This link joins the shoulder and elbow of a 45 kg robot arm, 800 a year. From the shoulder axis in the robot's mid-plane, y runs out along the axis and z along the link. The shoulder reducer's output, 250 mm across, faces it at y = 114, with fifteen M12 threads on 230 and six M16 on 178. The elbow reducer's output, 160 across, faces it at z = 1,150, y = 140, with twelve M12 on 128. Each output has a grease hole, at x = 76, z = -70 and at x = -64, z = 1,179. Drive peaks are 7,800 and 2,900 N m. Cables enter on the shoulder axis past a fixed plate at y = 265 and leave through a 52 mm pipe on the elbow axis. Two elbow pads, 184 from that axis at y = 112, must be stopped 23° either side of the link's middle line. Two shoulder buffers at y = 76 must stop it just past -90° and +135°, where the middles of their faces meet it at x = 64, z = 228 and x = 99, z = 216. Weight loads the shoulder drive directly.

Weight and an inside cable way both point to a hollow aluminium casting. A356 is sand cast with 13 mm walls around a beam at least 164 mm wide and about 100 deep at its slimmest. Even the full 7,800 N m would stress its slimmest section to only about 33 MPa.

Both reducer seats open to the same side, so one set-up bores them and keeps the axes parallel. The radial flanks of the elbow stop, a hollow wedge on the inner face, are milled in that set-up too, so the pads land flat. A lug on the beam's inner side meets the shoulder buffers as cast.

Under the screw heads 26 mm of metal remains at the shoulder and 19 at the elbow, with machined seats for hardened washers. The hub's boss ends at y = 262, 3 mm short of the fixed plate, and its 118 mm room takes the cables in. Windows near both ends let a hand reach the cable clamps, and the upper one also gives access to the elbow screws.

The part in CadQuery (millimetres):

```python
"""Upper arm."""

import math
import cadquery as cq


def polar(radius, angle, centre=(0, 0)):
    return centre[0] + radius * math.cos(math.radians(angle)), centre[1] + radius * math.sin(math.radians(angle))


def clusters(diameter, middles, offsets, centre=(0, 0)):
    return [polar(diameter / 2, a + b, centre) for a in middles for b in offsets]


def box_outline(u0, u1, v0, v1, radius=0):
    return [(u, v, radius) if radius else (u, v) for u, v in ((u0, v0), (u1, v0), (u1, v1), (u0, v1))]


class Via(tuple):
    """In an outline: the middle of an arc between its neighbours."""


def around(centre, radius, before, after):
    """The anticlockwise arc that an outline takes round a hub, tangent to the lines from and to its neighbours."""
    def touch(p, way):
        return math.degrees(math.atan2(p[1] - centre[1], p[0] - centre[0]) + way * math.acos(radius / math.dist(p[:2], centre)))
    first = touch(before, 1)
    sweep_angle = (touch(after, -1) - first) % 360
    return [before, polar(radius, first, centre), Via(polar(radius, first + sweep_angle / 2, centre)), polar(radius, first + sweep_angle, centre), after]


CLEARANCE_D = {12: 13.5, 16: 17.5}  # ISO 273
WASHER_SEAT_D = {12: 25, 16: 30}
LEAD_IN = 0.5
BLEND = 3
DRILL_POINT = 0.3  # of the diameter, at 118 degrees
SEAT_PLAY = 0.015
SPIGOT_PLAY = 0.1

UPPER_ARM_LENGTH = 1150
TRAVEL = {"J3": (-80, 205)}
J3_OVERRUN = 2.5  # degrees from each end of the range to its stop, 8 mm at the pads
PIPE_FLANGE_T = 6
DUCT_FACE = 265
J2_CARRIER_D = 250
J2_CARRIER_FACE = 114
HUB_BACK, HUB_FLOOR, HUB_RIM, HUB_BOSS_TOP = 110, 142, 190, 262
HUB_R, HUB_RIM_R, HUB_RECESS_R, HUB_BOSS_R = 162, 155, 138, 72
V_RING_D, V_RING_WIDTH = 130, 9  # it turns with the hub's boss, and its lip runs on the fixed plate
V_RING_SEAT = DUCT_FACE - V_RING_WIDTH
HUB_CLUSTERS = (29, 151, 270)
HUB_GRIP = 26
HUB_BOSSES = [(131, -58), (-131, -58)]
J2_GREASE_AT = (76, -70)  # new grease enters here, and drives the old out through the shoulder reducer
ARM_WALL = 13
ARM_COVER_FACE, HEAD_BACK, HEAD_FLOOR, HEAD_R, HEAD_BOTTOM = 243, 137, 160, 105, 1018
ARM_ROWS = [(110, 92, 112, 236), (220, 87, 115, 236), (330, 83, 119, 233), (440, 82, 122, 232), (550, 82, 124, 232), (660, 82, 126, 232), (770, 82, 128, 232), (850, 82, 130, 232), (920, 84, 132, 233), (980, 95, 135, 236), (1040, 103, 139, 238)]
FAIRING_ROWS = [(30, 154, 111, 189), (130, 131, 113, 192), (230, 105, 118, 196), (350, 76, 124, 200)]
ARM_PAD = [(-74, 112, 10), (74, 112, 10), (74, 268, 10), (-74, 268, 10)]
STOP_LUG = [(64, 190, 4), (87, 190, 4), (115, 251, 4), (64, 258, 4)]
LOWER_COVER_POINTS = [(-63, 125), (-63, 251), (63, 125)]
LOWER_CLIP_POINT = (63, 251)
UPPER_COVER_POINTS = [(s * x, z) for x, z in ((31, 1238), (86, 1183), (95, 1089), (63, 1028)) for s in (1, -1)]
UPPER_CLIP_POINT = (-94, 1033)
SPARE_TAP_POINT = (93, 1034)
J3_GREASE_AT = (-64, 29)
J3_CARRIER_D = 160
J3_CARRIER_FACE = 140
J3_GRIP = 19
J3_PIPE_BORE = 52
STOP_PAD_ANGLES = (15.5, 39.5)
STOP_WEDGE_ANGLE = 90 + TRAVEL["J3"][0] - J3_OVERRUN + STOP_PAD_ANGLES[0]  # of each flank, from the arm's middle line
STOP_WEDGE_RADII, STOP_WEDGE_TIP, STOP_WEDGE_TOP, STOP_WEDGE_FOOT = (158, 210), 295, 100, 132
CLAMP_D = 15
CLAMPS = {  # place of the screw
    "lower arm": (16, 168, 205),
    "upper arm": (16, 188, 1056),
}


def draw(workplane, outline):
    """Draws an outline of corners (u, v), rounded corners (u, v, radius) and arcs (Via)."""
    path = []
    for before, p, after in zip(outline[-1:] + outline[:-1], outline, outline[1:] + outline[:1]):
        if len(p) == 2:
            path.append(p)
            continue
        corner = cq.Vector(*p[:2])
        a, b = ((cq.Vector(*q[:2]) - corner).normalized() for q in (before, after))
        half = math.acos(a.dot(b)) / 2
        start, end = (corner + way * (p[2] / math.tan(half)) for way in (a, b))
        middle = corner + (a + b).normalized() * (p[2] / math.sin(half) - p[2])
        path += [(start.x, start.y), Via((middle.x, middle.y)), (end.x, end.y)]
    workplane = workplane.moveTo(*path[0])
    points = iter(path[1:] + path[:1])
    for p in points:
        workplane = workplane.threePointArc(tuple(p), next(points)) if isinstance(p, Via) else workplane.lineTo(*p)
    return workplane.close()


def slab(start, end, outline, edge=0):
    """An outline of (x, z) extruded along y; the far end's edges are rounded."""
    body = draw(cq.Workplane("XZ", origin=(0, start, 0)), outline).extrude(start - end)
    return body.faces(">Y" if end > start else "<Y").edges().fillet(edge) if edge else body


def lofted(rows, radius, wall=0):
    """A smooth beam along z through rounded rectangles: (z, half width, inner face, outer face)."""
    return cq.Solid.makeLoft([
        draw(cq.Workplane("XY", origin=(0, 0, z)), box_outline(wall - x, x - wall, y0 + wall, y1 - wall, radius)).val()
        for z, x, y0, y1 in rows
    ])


def blended(body, piece):
    """Joins a piece to a body and rounds the seam, the edges that neither of them had."""
    old = cq.Compound.makeCompound(body.edges().vals() + piece.edges().vals())
    return (
        body.union(piece)
        .edges()
        .filter(lambda e: cq.Vertex.makeVertex(*e.positionAt(0.5).toTuple()).distance(old) > 0.01)
        .fillet(BLEND)
    )


def stop_wedge(wall=0):
    """About the J3 axis: two radial flanks, and a back that tapers and slopes down into the beam. With a wall: the room inside."""
    (_, near), (half, far) = (polar(r, STOP_WEDGE_ANGLE - 90) for r in STOP_WEDGE_RADII)
    run = STOP_WEDGE_TIP + far
    flank_x, flank_z = polar(1, STOP_WEDGE_ANGLE)
    # a point on each facet, and its outward normal
    facets = [
        ((0, 0, 0), (flank_x, 0, flank_z)),
        ((0, 0, 0), (-flank_x, 0, flank_z)),
        ((0, 0, near), (0, 0, 1)),
        ((0, STOP_WEDGE_TOP, 0), (0, -1, 0)),
        ((0, HEAD_FLOOR + wall, 0), (0, 1, 0)),
        ((0, STOP_WEDGE_TOP, far), (0, -run, STOP_WEDGE_TOP - STOP_WEDGE_FOOT + 4)),
        ((half, 0, far), (run, 0, -half)),
        ((-half, 0, far), (-run, 0, -half)),
    ]
    core = cq.Workplane("XY").box(800, 800, 800)
    for point, normal in facets:
        core = core.cut(cq.Workplane(cq.Plane(origin=point, normal=normal)).workplane(offset=-wall - BLEND).rect(2000, 2000).extrude(2000))
    # grown by the blend radius, which rounds all creases
    skin = core.solids().val().shell([], BLEND)
    outside = max(skin.Shells(), key=lambda s: s.Area())
    return cq.Workplane(obj=cq.Solid.makeSolid(outside)).translate((0, 0, UPPER_ARM_LENGTH))


def clamp_pad(name, height, behind=10):
    x, y, z = CLAMPS[name]
    return slab(y - height, y, box_outline(x - CLAMP_D / 2 - 14, x + behind, z - 11, z + 11, 4))


def upper_arm_casting():
    head = (0, UPPER_ARM_LENGTH)
    recess = (
        draw(cq.Workplane("XY"), [(HUB_BOSS_R, 270), (HUB_BOSS_R + 2, HUB_FLOOR, 3), (HUB_RECESS_R - 7, HUB_FLOOR, 6), (HUB_RECESS_R, HUB_RIM), (HUB_RECESS_R, 270)])
        .revolve(360, (0, 0, 0), (0, 1, 0))
        .cut(slab(HUB_BACK, 280, box_outline(-86, 86, 113, 200, 8)))
    )
    arm = (
        draw(cq.Workplane("ZY"), [(0, HUB_BACK), (HUB_R, HUB_BACK), (HUB_RIM_R, HUB_RIM, 8), (0, HUB_RIM)])
        .revolve(360, (0, 0, 0), (0, 1, 0))
        .union(lofted(FAIRING_ROWS, 14))
        .union(lofted(ARM_ROWS, 20))
        .cut(recess)
    )
    boss = cq.Workplane("XZ", origin=(0, HUB_FLOOR, 0)).circle(HUB_BOSS_R).extrude(HUB_FLOOR - V_RING_SEAT).faces(">Y").edges().fillet(1)
    ring_seat = cq.Workplane("XZ", origin=(0, V_RING_SEAT, 0)).circle(V_RING_D / 2).extrude(V_RING_SEAT - HUB_BOSS_TOP)
    arm = (
        arm.union(boss)
        .union(ring_seat)
        .union(slab(HUB_FLOOR - 4, 232, box_outline(-44, 44, 30, 130), edge=8))
        .union(slab(200, ARM_COVER_FACE, ARM_PAD, edge=2))
    )
    for x, z in HUB_BOSSES:
        small_boss = cq.Workplane("XZ", origin=(x, HUB_FLOOR - 4, z)).circle(15).extrude(HUB_FLOOR - 4 - (HUB_RIM + 2)).faces(">Y").edges().fillet(3)
        rib = slab(HUB_FLOOR - 4, HUB_RIM - 4, box_outline(60, 140, -6, 6), edge=4)
        arm = arm.union(small_boss).union(rib.rotate((0, 0, 0), (0, 1, 0), -math.degrees(math.atan2(z, x))))
    arm = blended(arm, slab(HEAD_BACK, ARM_COVER_FACE, around(head, HEAD_R, (HEAD_R + 1, HEAD_BOTTOM, 8), (-HEAD_R - 1, HEAD_BOTTOM, 8)), edge=2))
    arm = blended(arm, slab(140, 64, STOP_LUG, edge=3))
    arm = arm.union(stop_wedge()).cut(stop_wedge(ARM_WALL))

    # the cable way: hub, neck, beam and head
    hub_room = cq.Workplane("XZ", origin=(0, 270, 0)).circle(HUB_BOSS_R - ARM_WALL).extrude(270 - (HUB_FLOOR + 4)).faces("<Y").edges().fillet(12)
    neck = cq.Workplane("XY").center(0, 185).rect(64, 70).extrude(160).edges("|Z").fillet(12)
    arm = (
        arm.cut(lofted([(140, *ARM_ROWS[1][1:]), *ARM_ROWS[1:-1], (1050, 98, 149, 238)], 10, ARM_WALL))
        .cut(hub_room)
        .cut(neck)
        .cut(slab(250, 205, box_outline(-52, 52, 138, 240, 12)))
        .cut(slab(250, HEAD_FLOOR, [(-52, 1038, 12), (52, 1038, 12), *around(head, 82, (84, 1092, 20), (-84, 1092, 20))], edge=5))
    )
    grease_boss = (
        slab(ARM_COVER_FACE, HEAD_FLOOR - 2, [(92, -15), (92, 15), (55, 15, 14), (55, -15, 14)])
        .rotate((0, 0, 0), (0, 1, 0), -math.degrees(math.atan2(J3_GREASE_AT[1], J3_GREASE_AT[0])))
        .translate((0, 0, UPPER_ARM_LENGTH))
    )
    depth, r = HEAD_FLOOR - HEAD_BACK, J3_PIPE_BORE / 2 + 2
    pipe_hole = cq.Solid.makeCone(r, r + depth * math.tan(math.radians(10)), depth, cq.Vector(0, HEAD_BACK, UPPER_ARM_LENGTH), cq.Vector(0, 1, 0))
    return arm.union(grease_boss).cut(pipe_hole).union(clamp_pad("lower arm", 44)).union(clamp_pad("upper arm", 34))


def cutters(level, points, profile, way=-1):
    """The solids that a tool takes out at points (x, z) of a face at y = level; profile: (radius, depth), way: along y into the metal."""
    tool = cq.Workplane("XY").polyline([(r, level + way * depth) for r, depth in profile]).close().revolve(360, (0, 0, 0), (0, 1, 0)).val()
    return [tool.moved(cq.Location(cq.Vector(x, 0, z))) for x, z in points]


def seat(d, depth):
    """A bore that fits."""
    return [(0, 0), (d / 2 + LEAD_IN, 0), (d / 2, LEAD_IN), (d / 2, depth), (0, depth)]


def drill(d, depth):
    return [(0, 0), (d / 2, 0), (d / 2, depth), (0, depth + DRILL_POINT * d)]


def spotface(d, above):
    return [(0, -above), (d / 2, -above), (d / 2, 0), (0, 0)]


def tap(m, pitch, depth, above=0, drilled=0):
    """above: metal cleared over the place; drilled: how far the hole under a thread goes on."""
    core = {10.25: 10.2}.get(m - pitch, m - pitch)
    deep = max(drilled, depth + math.ceil(2 * pitch))
    return [(0, -above), (m / 2, -above), (m / 2, depth), (core / 2, depth), (core / 2, deep), (0, deep + DRILL_POINT * core)]


head = (0, UPPER_ARM_LENGTH)
cuts = [
    *cutters(HUB_BACK, [(0, 0)], seat(J2_CARRIER_D + SEAT_PLAY, J2_CARRIER_FACE - HUB_BACK), way=1),
    *cutters(HEAD_BACK, [head], seat(J3_CARRIER_D + SEAT_PLAY, J3_CARRIER_FACE - HEAD_BACK), way=1),
    *cutters(J3_CARRIER_FACE, [head], seat(76, PIPE_FLANGE_T + SPIGOT_PLAY), way=1),
]

# carrier screws, with hardened washers: size, joint, grip, places
for m, face, grip, points in (
    (12, J2_CARRIER_FACE, HUB_GRIP, clusters(230, HUB_CLUSTERS, (-26, -13, 0, 13, 26))),
    (16, J2_CARRIER_FACE, HUB_GRIP, clusters(178, HUB_CLUSTERS, (-10, 10))),
    (12, J3_CARRIER_FACE, J3_GRIP, clusters(128, (95, 215, 335), (-36, -12, 12, 36), head)),
):
    cuts += cutters(face, points, drill(CLEARANCE_D[m], grip + 1), way=1)
    cuts += cutters(face + grip, points, spotface(WASHER_SEAT_D[m], 6))

# covers and clips
cuts += cutters(ARM_COVER_FACE, LOWER_COVER_POINTS + UPPER_COVER_POINTS, tap(6, 1, 12))
cuts += cutters(ARM_COVER_FACE, [LOWER_CLIP_POINT], tap(6, 1, 13))
cuts += cutters(ARM_COVER_FACE, [UPPER_CLIP_POINT], tap(6, 1, 11))
cuts += cutters(ARM_COVER_FACE, [SPARE_TAP_POINT], tap(10, 1.5, 14))

# grease plugs, with fine threads
cuts += cutters(HUB_FLOOR, [J2_GREASE_AT], tap(8, 1, HUB_FLOOR - J2_CARRIER_FACE + 2))
cuts += cutters(
    ARM_COVER_FACE,
    [(J3_GREASE_AT[0], UPPER_ARM_LENGTH + J3_GREASE_AT[1])],
    tap(10, 1, 13, above=1, drilled=ARM_COVER_FACE - J3_CARRIER_FACE + 1),
)

# hub bosses and cable clamps
cuts += cutters(HUB_RIM + 2, HUB_BOSSES, tap(12, 1.75, 20))
for x, y, z in CLAMPS.values():
    cuts += cutters(y, [(x, z)], tap(6, 1, 13))

casting = upper_arm_casting()

result = cq.Workplane(obj=casting.val().cut(*cuts))
```
